The driven jaw of a toy grab. Datum: its pivot axis with the jaw open; x outward, y up, z forward from mid-width, in mm.

- Pivot pin of 3, between housing ears 35.6 apart.
- A toothed sector, z 1.5 to 6.5, drives the jaw with up to 360 N mm. Its tongue rises outward at 20 degrees, has flats 5.4 apart and ends 2.9 past the axis.
- The gripping edge lies about 54 below the pivot. Closing 38 degrees, it must meet an equal jaw on the plane x -29.5.
- Opening 2 degrees further, the jaw must stop on the housing's floor, which is reachable up to 8 inside the pivot, close to both ears. At 8 inside it lies 3.1 below the axis, and it rises toward the pivot at 12 degrees.
- Grip at the edge: 2.7 N. Aim to survive a 70 N pull there.
- Depth along z: at most 60.
- Sand falls out; 5 mm gravel stays.
- 50,000 a year.

A scoop on two arms leaves the middle of the hub free for the sector. I mould it in polycarbonate, opening toward the scoop's mouth at 20 degrees to the horizontal. The 2.2 mm slots in the back lie along that direction, so they need no slides. They pass sand and hold 5 mm gravel.

The scoop is about 52 mm wide with 1.4 mm walls, and its roof is 3.2 mm thick from each arm to the side flange, where the load turns the corner. The hub is 10 mm across and 35.2 mm long with its collars, bored 3.1 mm, and cored to avoid thick plastic. A flat-sided socket takes the sector's tongue and carries the torque.

Both arms run on past the hub as heels, reaching 8 mm from the axis, that land flat on the floor.

The 70 N aim sets the arms and the plastic. In ABS, arms of 4.2 x 6.7 mm each would see 70 x 52 / 63 = 58 MPa, above its yield of about 40, and give way at about 48 N. So the jaw is of polycarbonate, which yields at about 60, and the arms measure about 4.2 x 7.2 mm: 70 x 52 / 73 = 50 MPa. They give way at about 84 N. Polycarbonate costs more than ABS and must be dried before moulding, and any grease on the pivot must be silicone, as others can crack it.

CAD program (CadQuery, mm):

```python
"""Right jaw, about its pivot axis. Seen from the front, it is built turned 20 degrees clockwise from its open position, so that the mould opens along x."""

from math import atan2, cos, degrees, hypot, radians, sin, tan
import cadquery as cq

DRAFT = 1
LEAN = tan(radians(DRAFT))


def polar(origin, radius, angle):
    return origin[0] + radius * cos(radians(angle)), origin[1] + radius * sin(radians(angle))


PIVOT_X = 29.5
PIVOT_D = 3
PIVOT_PLAY = 0.1
JAW_OPEN = -2
FRAME_TOP, FRAME_BOTTOM = 21.5, -7
FRAME_SIDE = [(15.5, FRAME_BOTTOM), (PIVOT_X, -4.1), (32.5, 3), (21.2, FRAME_TOP)]
FLOOR_FOOT, FLOOR_HEAD = FRAME_SIDE[:2]
FLOOR_RISE = (FLOOR_HEAD[1] - FLOOR_FOOT[1]) / (FLOOR_HEAD[0] - FLOOR_FOOT[0])
STOP_FLOOR, STOP_FROM = 2.6, 12.6  # where the heels land: the floor's thickness, and the z from which it runs out to each ear
JAW_HALF, JAW_WALL = 25.6, 1.4
JAW_PULL = 20
JAW_MOUTH, JAW_SHOULDER, JAW_KNEE = (9.4, -5.5), (21.4, -2.3), (13.8, -16.8)
JAW_LIP, JAW_TIP, JAW_HEEL = (4.4, -50.7), (4.4, -53.7), (6.1, -53.9)
JAW_CROWN, JAW_BACK_R = (29.4, -13.4), 15
JAW_KNEE_R, JAW_CORNER = 5, 0.4
BLADE_ROOT, BLADE_INSIDE = 24, (9.7, -41.9)  # the back thickens from this far below the crown, to clear the groove
JAW_GROOVE = [(15.6, -38.8), (12, -41.2), (11, -43), (12.8, -45)]
ARM_OUTLINE = [(0, -4.9), (7, -5.4), (10, -6.9), (20, -4), (20, -3.2), (12.2, 1.7), (0, 2.1)]  # 7.2 deep where it leaves the hub: in polycarbonate it bears 70 N at the edge
ARM_INSIDE, ARM_OUTSIDE, ARM_BLEND, ARM_FILLET = 13, 17.4, 5, 1.6
HUB_R = 5
COLLAR_D = 7.5
COLLAR_HALF = 17.6
STOP_HEEL, STOP_HEEL_TIP, STOP_HEEL_ROOT = 8, 2.2, (-2.8, 4)
ROOF, ROOF_FROM = 3.2, 13.5  # the scoop's roof is thicker from each arm to its flange
SOCKET_HALF, SOCKET_FLOOR = 2.7, 2.9
HUB_POCKET_HALF, HUB_POCKETS = 2.4, [(-12.4, -7.1), (-5.6, -0.2), (8.1, 12.4)]
GRILLE_SLOT, GRILLE_FIRST, GRILLE_PITCH, GRILLE_COUNT = 2.2, 10.2, 3.8, 4
GRILLE_ROWS = [(-20.5, -13, 21), (-28.5, -22.3, 21), (-37, -30.3, 15)]  # lower end, upper end, reach along the mould's pull
GRILLE_CORE = 15
SECTOR_BACK = 1.5
SECTOR_WIDTH = 5
FIT = 0.1


def outline(corners):
    """A sketch from (corner, radius) pairs."""
    points = [corner for corner, _ in corners]
    sketch = cq.Sketch().polygon(points + points[:1])
    for corner, radius in corners:
        if radius:
            sketch.reset().vertices(cq.selectors.NearestToPointSelector((*corner, 0))).fillet(radius)
    return sketch.reset()


def prism(corners, half):
    """The outline, extruded from z = -half to z = half."""
    return cq.Workplane("XY", origin=(0, 0, -half)).placeSketch(outline(corners)).extrude(2 * half)


def cylinder(radius, half):
    return cq.Workplane("XY", origin=(0, 0, -half)).circle(radius).extrude(2 * half)


def over_floor(x, up):
    """A point over the rising right part of the frame's underside."""
    return x, FLOOR_FOOT[1] + (x - FLOOR_FOOT[0]) * FLOOR_RISE + up


def jaw_point(point, turn=0):
    x, y = point
    return polar((0, 0), hypot(x, y), degrees(atan2(y, x)) + turn - JAW_PULL)


def jaw_prism(corners, half):
    """A prism whose corners are given in the jaw's open position."""
    return prism([(jaw_point(corner), radius) for corner, radius in corners], half)


def slab(low, high, lean):
    """All between z = low and z = high at x = 0; it thins toward +x by lean on each face."""
    reach = 70
    return (
        cq.Workplane("XZ", origin=(0, reach, 0))
        .polyline([
            (-reach / 2, low - lean * reach / 2),
            (reach / 2, low + lean * reach / 2),
            (reach / 2, high - lean * reach / 2),
            (-reach / 2, high + lean * reach / 2),
        ])
        .close()
        .extrude(2 * reach)
    )


def along_pull(low, high, start, end, radius=0.0):
    """A drafted core along +x; low and high are the (y, z) corners of its section at x = end."""
    growth = (end - start) * LEAN
    section = cq.Sketch().rect(high[0] - low[0] + 2 * growth, high[1] - low[1] + 2 * growth)
    if radius:
        section = section.vertices().fillet(radius + growth).reset()
    return (
        cq.Workplane("YZ", origin=(start, (low[0] + high[0]) / 2, (low[1] + high[1]) / 2))
        .placeSketch(section)
        .extrude(end - start, taper=DRAFT)
    )


def arm_prism():
    return jaw_prism([(corner, ARM_BLEND if corner in (ARM_OUTLINE[1], ARM_OUTLINE[5]) else 0) for corner in ARM_OUTLINE], JAW_HALF)


def arm_fillets():
    """Each arm runs out into the roof of the scoop, toward the flange."""
    mouth, shoulder = cq.Vector(*jaw_point(JAW_MOUTH)), cq.Vector(*jaw_point(JAW_SHOULDER))
    roof = shoulder - mouth
    foot, root = ARM_OUTSIDE + ARM_FILLET, ARM_OUTSIDE - 0.5
    return (
        cq.Workplane(cq.Plane(mouth + roof.normalized() * JAW_CORNER, (0, 0, -1), roof))
        .moveTo(root, ARM_FILLET)
        .lineTo(root, -0.5)
        .lineTo(foot, -0.5)
        .lineTo(foot, -0.02)
        .radiusArc((root, ARM_FILLET), 2 * ARM_FILLET)
        .close()
        .extrude(roof.Length - JAW_CORNER)
        .mirror("XY", (0, 0, 0), union=True)
        .intersect(arm_prism())
    )


def jaw_skin():
    """Scoop, arms and hub as one solid."""
    side = [(JAW_MOUTH, 0), (JAW_KNEE, JAW_KNEE_R), (JAW_LIP, 0), (JAW_TIP, JAW_CORNER), (JAW_HEEL, JAW_CORNER), (JAW_CROWN, JAW_BACK_R), (JAW_SHOULDER, 1)]
    arms = (
        arm_prism()
        .cut(slab(-ARM_INSIDE, ARM_INSIDE, -LEAN))
        .union(cylinder(HUB_R, JAW_HALF))
        .intersect(slab(-ARM_OUTSIDE, ARM_OUTSIDE, LEAN))
        .intersect(slab(-ARM_OUTSIDE, ARM_OUTSIDE, -LEAN))
        .union(cylinder(COLLAR_D / 2, COLLAR_HALF))
    )
    groove = jaw_prism([(corner, 0.8 if corner in JAW_GROOVE[1:3] else 0) for corner in JAW_GROOVE], JAW_HALF + 1)
    return (
        jaw_prism(side, JAW_HALF + 1)
        .intersect(slab(-JAW_HALF, JAW_HALF, LEAN))
        .cut(groove)
        .union(arms)
        .union(arm_fillets())
    )


def scoop_room():
    """The hollow of the scoop; its back thickens toward the blade."""
    (mouth, shoulder, crown), far = (cq.Vector(*p) for p in (JAW_MOUTH, JAW_SHOULDER, JAW_CROWN)), 20
    roof, upper, lower = (shoulder - mouth).normalized(), (crown - shoulder).normalized(), (cq.Vector(*JAW_HEEL) - crown).normalized()

    def inset(corner, a, b):
        return corner + (b - a) * (JAW_WALL / abs(a.cross(b).z))

    shoulder, crown = inset(shoulder, roof, upper), inset(crown, upper, lower)
    ends = [shoulder - roof * far, shoulder, crown, crown + lower * BLADE_ROOT, cq.Vector(*BLADE_INSIDE), cq.Vector(*JAW_LIP), cq.Vector(*JAW_LIP) - cq.Vector(far / 2, 0)]
    radii = (0, 0.6, JAW_BACK_R - JAW_WALL, JAW_BACK_R, JAW_BACK_R, 0, 0)

    down = cq.Vector(roof.y, -roof.x) * ROOF
    strip = [mouth - roof * far, mouth + roof * far, mouth + roof * far + down, mouth - roof * far + down]
    thick_roof = jaw_prism([((p.x, p.y), 0) for p in strip], JAW_HALF).cut(slab(-ROOF_FROM, ROOF_FROM, LEAN))
    return (
        jaw_prism([((p.x, p.y), r) for p, r in zip(ends, radii)], JAW_HALF)
        .intersect(slab(JAW_WALL - JAW_HALF, JAW_HALF - JAW_WALL, LEAN))
        .cut(thick_roof)
    )


def jaw():
    """What both jaws share: the slotted scoop on its cored hub."""
    columns = [way * (GRILLE_FIRST + k * GRILLE_PITCH) for k in range(GRILLE_COUNT) for way in (1, -1)]
    part = jaw_skin().cut(scoop_room())
    for low, high, reach in GRILLE_ROWS:
        slot = along_pull((low, -GRILLE_SLOT / 2), (high, GRILLE_SLOT / 2), reach - GRILLE_CORE, reach)
        for z in columns:
            part = part.cut(slot.translate((0, 0, z)))
    part = (
        part.cut(cylinder((PIVOT_D + PIVOT_PLAY) / 2, COLLAR_HALF))
        .edges("%CIRCLE")
        .filter(lambda e: e.radius() < PIVOT_D and abs(e.Center().z) > ARM_OUTSIDE)
        .chamfer(0.3)
    )
    for start, end in HUB_POCKETS:
        part = part.cut(along_pull((-HUB_POCKET_HALF, start), (HUB_POCKET_HALF, end), -HUB_R - 1, SOCKET_FLOOR, 0.5))
    return part


def hub_socket():
    return along_pull((-SOCKET_HALF, SECTOR_BACK - FIT / 2), (SOCKET_HALF, SECTOR_BACK + SECTOR_WIDTH + FIT / 2), -HUB_R - 1, SOCKET_FLOOR)


def stop_heels():
    """Each arm runs on past the hub; at JAW_OPEN its underside lies flat on the floor of the frame."""
    seat = [over_floor(x, STOP_FLOOR + (ARM_OUTSIDE - STOP_FROM) * LEAN) for x in (PIVOT_X - HUB_R / 2, PIVOT_X - STOP_HEEL)]
    root, tip = [jaw_point((x - PIVOT_X, y), JAW_OPEN) for x, y in seat]
    return (
        prism([(root, 0), (tip, 0.3), ((tip[0], tip[1] + STOP_HEEL_TIP), 1), (STOP_HEEL_ROOT, 0)], JAW_HALF)
        .intersect(slab(-ARM_OUTSIDE, ARM_OUTSIDE, -LEAN))
        .cut(slab(-ARM_INSIDE, ARM_INSIDE, LEAN))
    )


def make_right_jaw():
    return jaw().union(stop_heels()).cut(hub_socket())


result = make_right_jaw()
```
